A granulator's upper chamber tilts back 45° on two hinge pins. Each pin runs through a fixed post, with a rib of the chamber on the inner side and this lug on the outer. Datum: the pin's axis.
- The pin is 19.94 in diameter. It must neither turn nor slide in the lug.
- The chamber's back wall, to which the lug is welded, is 32 in front of the axis. A top plate lies 113.8 above it.
- The deck is 58.2 below and must stay clear at every angle.
- Along the pin there are 21 mm between the post and a fixed belt guard. A shim pack of 2.9 fills the post's side; the guard's side needs running clearance.
- Load: half of 150 kg and most of a 1,300 N strut put about 2,000 N on a pin, by estimate. The lug takes 0.7 of that, 1,400 N.
- Make it fit left and right: 400 a year.

A flat plate is enough, because the load is small: 1,400 N on a 20 x 15 bore is 4.7 MPa. Space sets the thickness. Of the 21 mm, shims take 2.9 and the guard's clearance 3, which leaves a 15 plate.

The lug runs from the top plate down to 40 below the pin, so its weld on the back wall is 154 long. Its farthest lower corner is 51 from the axis and the deck 58, so it passes at any tilt.

Behind the bore there are 18 mm of steel. An M6 thread goes through them to the pin, and a set screw 16 long holds the pin without standing out. The thread lies at mid-thickness, so the same lug serves on both sides.

The plate is laser cut from S235, which welds well to the chamber. The bore is left out at first. It is made in line with the rib's once the chamber is welded and stress relieved, since two bores made earlier would no longer line up for one pin.

The model, in FreeCAD:

```python
"""Hinge lug.

x runs through the plate from one face, y to the rear from the granulator's rotor axis, z up from the floor.
The pin's axis, the brief's datum, lies along x at y = 252, z = 538.2.
"""

import FreeCAD as App
import Part
from FreeCAD import Vector

BASE_TOP = 465
PLATE_T = 15
DECK_Z = BASE_TOP + PLATE_T
BED_Z = DECK_Z + 1
BEARING_H = 57.2
AXIS_Z = BED_Z + BEARING_H
CHAMBER_Y = 220
CHAMBER_TOP = 652
HINGE = (252, AXIS_Z)
HINGE_D = 20
POST_R = 25
LUG_REAR = HINGE[0] + 28
LUG_FOOT = HINGE[1] - 40

y, z = HINGE
lug = Part.makeBox(PLATE_T, LUG_REAR - CHAMBER_Y, CHAMBER_TOP - LUG_FOOT, Vector(0, CHAMBER_Y, LUG_FOOT))
corner = Vector(PLATE_T / 2, LUG_REAR, LUG_FOOT)
lug = lug.makeFillet(POST_R, [e for e in lug.Edges if e.CenterOfMass.distanceToPoint(corner) < 1e-3])

lug = lug.cut(Part.makeCylinder(HINGE_D / 2, PLATE_T, Vector(0, y, z), Vector(1, 0, 0)))
lug = lug.cut(Part.makeCylinder(6 / 2, LUG_REAR - y, Vector(PLATE_T / 2, y, z), Vector(0, 1, 0)))  # a set screw keeps the pin

result = lug
Part.show(result)
```
